The reel of our fall arrester hangs from a post, and turns freely about it. I need that post. Heights are from the thrust face of the bronze bush that the reel rests on the post with.

- Bush: bore 14.12 mm, 17 mm long upward from the thrust face, 22 mm across the flange, with a 1 mm radius at the bore's edge.
- Below the face there are 8 mm to the edge of the turning drum.
- A 7 mm rivet crosses the post at 37.5 mm. It also passes through a steel eye whose legs stand 15 mm apart.
- The post tilts about this rivet under a connector rod, whose underside is 13.7 mm above the rivet's axis.

The static load is 15 kN, straight up the post. It works outdoors from -40 °C. Quantity: 10,000 a year.

This is a headed pin: the reel's weight, or a fall, bears on the head, and the rivet holds the top. Cold heading in two blows makes that shape with almost no waste. The cross hole is drilled and the post hardened. The material is 420 stainless; its toughness at -40 °C is the open point, and must be proven or the grade changed.

The shank is 14 mm, to run in the bush. It is weakest at the 7.2 mm cross hole, where 58 mm² are left: 15 kN / 58 mm² = 260 MPa. The head is 24 mm across, covering the bush's flange, and 5 mm high, which leaves 3 mm to the drum. A 0.8 mm fillet under it stays inside the bush's 1 mm radius.

The top ends 7.5 mm above the rivet's axis. With its chamfer it swings at a radius of 9.7 mm, clear of the rod at 13.7 mm.

The model, in OpenSCAD:

```openscad
// Swivel post.

$fn = 96;

PLATE = 3;
BRIDGE = 123;
CROSS_RIVET = 7;
SADDLE_H = 14;
POST_D = 14;
POST_HEAD_D = 24;
POST_HEAD_H = 5;
POST_FILLET = 0.8;
POST_TOP = 150;
CROSS_RIVET_Y = 142.5;
BUSH_FLANGE = 1;
SADDLE_FOOT = BRIDGE - PLATE - SADDLE_H;
POST_SEAT = SADDLE_FOOT - BUSH_FLANGE;

module post() {
    rotate_extrude()
        polygon(concat(
            [
                [0, -POST_HEAD_H],
                [POST_HEAD_D / 2 - 0.8, -POST_HEAD_H],
                [POST_HEAD_D / 2, 0.8 - POST_HEAD_H],
                [POST_HEAD_D / 2, 0]
            ],
            [
                for (i = [0 : 24])
                    let (a = 270 - 90 * i / 24)
                    [POST_D / 2 + POST_FILLET * (1 + cos(a)), POST_FILLET * (1 + sin(a))]
            ],
            [
                [POST_D / 2, POST_TOP - POST_SEAT - 0.8],
                [POST_D / 2 - 0.8, POST_TOP - POST_SEAT],
                [0, POST_TOP - POST_SEAT]
            ]
        ));
}

module cross_hole() {
    translate([0, 0, CROSS_RIVET_Y - POST_SEAT])
        rotate([0, 90, 0])
            cylinder(h = POST_HEAD_D, r = CROSS_RIVET / 2 + 0.1, center = true);
}

difference() {
    post();
    cross_hole();
}
```
